Medicine travels under a drone in a light, throw-away box; 150 a year go out with the aircraft. It must hold 1.5 kg and at least 5 litres.

The box hangs from a wooden lath, 180 × 30 × 8 mm, that lies level under its lid. An eye bolt rises from the lath's middle, with a 12 mm washer and a nut above the lath that must be reached from outside. A nut flange under the lath is 1.1 mm thick. The lath should lift the box near its walls, not by the middle of the lid.

In flight trim on the ground, the lath's upper side is 194.5 mm above the pad, and the box mustn't touch the pad. A glued paper band will go round the four walls. The lath is glued under one half of the lid and swings up with it. The user fills the box from above, then joins the lid's halves with two strips of reinforced packing tape. Dry weather.

A throw-away box asks for card, 1.5 mm thick. It is one cross-shaped blank, cut flat and folded over a form: a bottom, four walls and a flap on each. The corners stay open, since the band round the walls holds them, and this saves glue tabs.

Outside it measures 187 × 191 × 186 mm. Inside are 184 × 188 × 172 mm, or 5.9 litres. With the lath at its given height, the bottom hangs 10 mm above the pad.

The top has two layers. The inner flaps fold at 175 mm and the outer ones at 186 mm, which leaves 9.5 mm between them: 8 mm for the lath and 1.5 mm for the nut's flange. The lath runs across, from one outer fold to the other, and so lifts the box close to its walls.

Opposite flaps meet with a 1 mm gap. The tape across the outer gap is needed for flight: without it the lath would push the outer flaps open and the box would fall. A 20 mm hole through the middle of both layers gives room for eye bolt, washer and nut.

The model, in CadQuery:

```python
"""Carton. z = 0 is the underside of its bottom, which hangs 10 mm above the pad."""

import cadquery as cq

BOX = (187, 191, 186)
CARD_T = 1.5
FLAP_GAP = 1
HANGER_HOLE_D = 20
LATH, LATH_TOP = (180, 30, 8), BOX[2] - CARD_T  # it lies between the flaps, and lifts the outer ones from fold to fold
INNER_FLAPS = LATH_TOP - LATH[2] - 1.5

fold = 2 * CARD_T
carton = cq.Workplane("XY")
for plane, span, width, height in (("XZ", BOX[0], BOX[1], BOX[2]), ("YZ", BOX[1], BOX[0], INNER_FLAPS)):
    # bottom, two walls and their top flaps
    reach = width / 2 - fold - FLAP_GAP
    middle = (0, 0, height / 2)
    core = (span - 2 * fold, height - 2 * fold)
    inside = cq.Workplane(plane, origin=middle).rect(*core).offset2D(fold - CARD_T).extrude(reach, both=True)
    gap = cq.Workplane(plane, origin=(0, 0, height)).rect(FLAP_GAP, 2 * fold).extrude(reach, both=True)
    sleeve = (
        cq.Workplane(plane, origin=middle)
        .rect(*core)
        .offset2D(fold)
        .extrude(reach, both=True)
        .cut(inside)
        .cut(gap)
    )
    carton = carton.union(sleeve)

hanger_hole = (
    cq.Workplane("XY", origin=(0, 0, BOX[2]))
    .circle(HANGER_HOLE_D / 2)
    .extrude(INNER_FLAPS - BOX[2] - fold)
)
carton = carton.cut(hanger_hole)

result = carton
```
